All four thrusters of an underwater vehicle hang on one beam between two side plates. This part ties each beam end to its plate. Origin: the beam's axis, x forward, y up, the same on both sides.

- The beam is 28.6 mm wide by 15.9 high and stops 9.5 mm short of the plate. Its end has M4 threads, 10 deep, at x = ±7.8, and a 4.1 mm centre hole.
- The plate is 12.7 mm thick, with a 4.1 mm centre hole and 5.5 mm holes at (14.8, −3.1), (−14.8, 3.1), (3.1, −14.8) and (−3.1, 14.8). M5 × 20 screws enter from outside.
- A 4 mm dowel lines up beam and plate.
- Load at each end: 61 N fore and aft, 56 N vertical, 4.6 N m twist about the beam.
- Sea water; 80 a year, preferably one piece for both sides.

The part fills a 9.5 mm gap, so it is a plate of that thickness, milled from 6061 and anodised. Its screws to the beam must end flush, because the side plate lies against the same face. They are countersunk M4.

The plate's hole pattern does not match itself when the part is turned over with the beam's screws still level. I therefore countersink both faces, and one piece serves both sides.

Twist loads the two M4 screws most: 4.6 N m / 15.6 mm = 295 N each, even without friction.

The outline is 38 × 29 mm with 6 mm corners, turned 45 degrees to follow the plate's holes. Those are tapped M5 right through, and the screws engage 7.3 mm. The 3.98 mm centre hole grips the dowel.

The part in OpenSCAD (millimetres):

```openscad
// Beam flange. Countersunk on both faces, so that one piece serves both sides.

$fn = 96;

CLEAR_4 = 4.5;
SUNK_4 = 8.96;  // ISO 10642: head
DOWEL_GRIP = 0.02;  // dowel holes are reamed this much under
FLANGE_T = 9.5;
BEAM_FLANGE = [38, 29];
BEAM_FLANGE_R = 6;
BEAM_SCREWS = [25.4, 16.5];
BEAM_TURN = -45;
BEAM_END_SCREW = 7.8;
BEAM_DOWEL_D = 4;

SIDES = [-1, 1];  // the part's two faces, at -z (port) and +z (starboard)

eps = 0.01;

function grid(width, height) =
    [for (sx = [-1, 1], sy = [-1, 1]) [sx * width / 2, sy * height / 2]];

module rectangle_rounded(size, r) {
    offset(r = r)
        square([size[0] - 2 * r, size[1] - 2 * r], center = true);
}

module hole(d) {
    cylinder(d = d, h = FLANGE_T + 2 * eps, center = true);
}

// A 90 degree countersink in the +z face.
module countersink(d) {
    translate([0, 0, FLANGE_T / 2 - d / 2])
        cylinder(r1 = 0, r2 = d / 2 + eps, h = d / 2 + eps);
}

difference() {
    rotate([0, 0, BEAM_TURN])
        linear_extrude(height = FLANGE_T, center = true)
            rectangle_rounded(BEAM_FLANGE, BEAM_FLANGE_R);

    rotate([0, 0, BEAM_TURN])
        for (p = grid(BEAM_SCREWS[0], BEAM_SCREWS[1]))
            translate(p)
                hole(5);

    hole(BEAM_DOWEL_D - DOWEL_GRIP);

    for (x = [-BEAM_END_SCREW, BEAM_END_SCREW])
        translate([x, 0, 0]) {
            hole(CLEAR_4);
            for (s = SIDES)
                rotate([s < 0 ? 180 : 0, 0, 0])
                    countersink(SUNK_4);
        }
}
```
